Each heater has two of these power contacts, so 400 are made a year. One end plugs into a 4 mm round socket and carries 8.7 A; the other must slide by 0.5 mm in a conductor with a 3.2 mm bore, as the stem around it grows with heat. The pin stands on a ceramic head with a 5.6 mm hole, whose top is zero: the conductor's bore opens at −4 mm and is 12 mm deep, an insulating block with a 4.1 mm hole begins at +2.2 mm, and the tip belongs at +20 mm. Plugging and unplugging load it with 40 N either way, in air at about 100 °C.

The tail has to be a spring and a conductor at once, which is why I take beryllium copper, turned and gilded. Two crosswise slits, 0.5 mm wide and 10 deep, split the tail into four fingers. Their 3.3 mm crest closes to 3.2 mm in the bore, so each finger bends by 0.05 mm and still slides. The tip is 2.6 mm, to find the bore. The tail is 12 mm long and enters the conductor by 8 mm, so 0.5 mm of travel never frees it.

A collar 7.5 mm across and 2 thick spans the ceramic's 5.6 mm hole and can't pass the block's 4.1 mm hole. It takes the 40 N both ways, with 0.2 mm of play. The plug end is 4 mm with a 0.8 mm chamfer.

CAD program (CadQuery, mm):

```python
"""Connector pin."""

import cadquery as cq

PIN_D, PIN_L, PIN_TIP, PIN_COLLAR_D, PIN_COLLAR_H = 4, 18, 0.8, 7.5, 2  # 4 mm round contacts
TAIL_D, TAIL_L, TAIL_CREST, TAIL_TIP, TAIL_RAMP, TAIL_SLIT = 3, 12, 3.3, 2.6, 1, (0.5, 10)  # slit crosswise into four spring fingers

pin = (
    cq.Workplane("XY")
    .circle(PIN_D / 2)
    .extrude(PIN_COLLAR_H + PIN_L)
    .faces(">Z")
    .edges()
    .chamfer(PIN_TIP)
)
collar = cq.Workplane("XY").circle(PIN_COLLAR_D / 2).extrude(PIN_COLLAR_H)
tail = (
    cq.Workplane("XZ", origin=(0, 0, -TAIL_L))
    .polyline([
        (0, 0), (TAIL_TIP / 2, 0), (TAIL_CREST / 2, TAIL_RAMP), (TAIL_CREST / 2, 2 * TAIL_RAMP),
        (TAIL_D / 2, 3 * TAIL_RAMP), (TAIL_D / 2, TAIL_L), (0, TAIL_L),
    ])
    .close()
    .revolve(360, (0, 0, 0), (0, 1, 0))
)
slit = cq.Workplane("XY", origin=(0, 0, -TAIL_L)).box(PIN_D, *TAIL_SLIT, centered=(True, True, False))

result = (
    pin.union(collar)
    .union(tail)
    .cut(slit)
    .cut(slit.rotate((0, 0, 0), (0, 0, 1), 90))
)
```
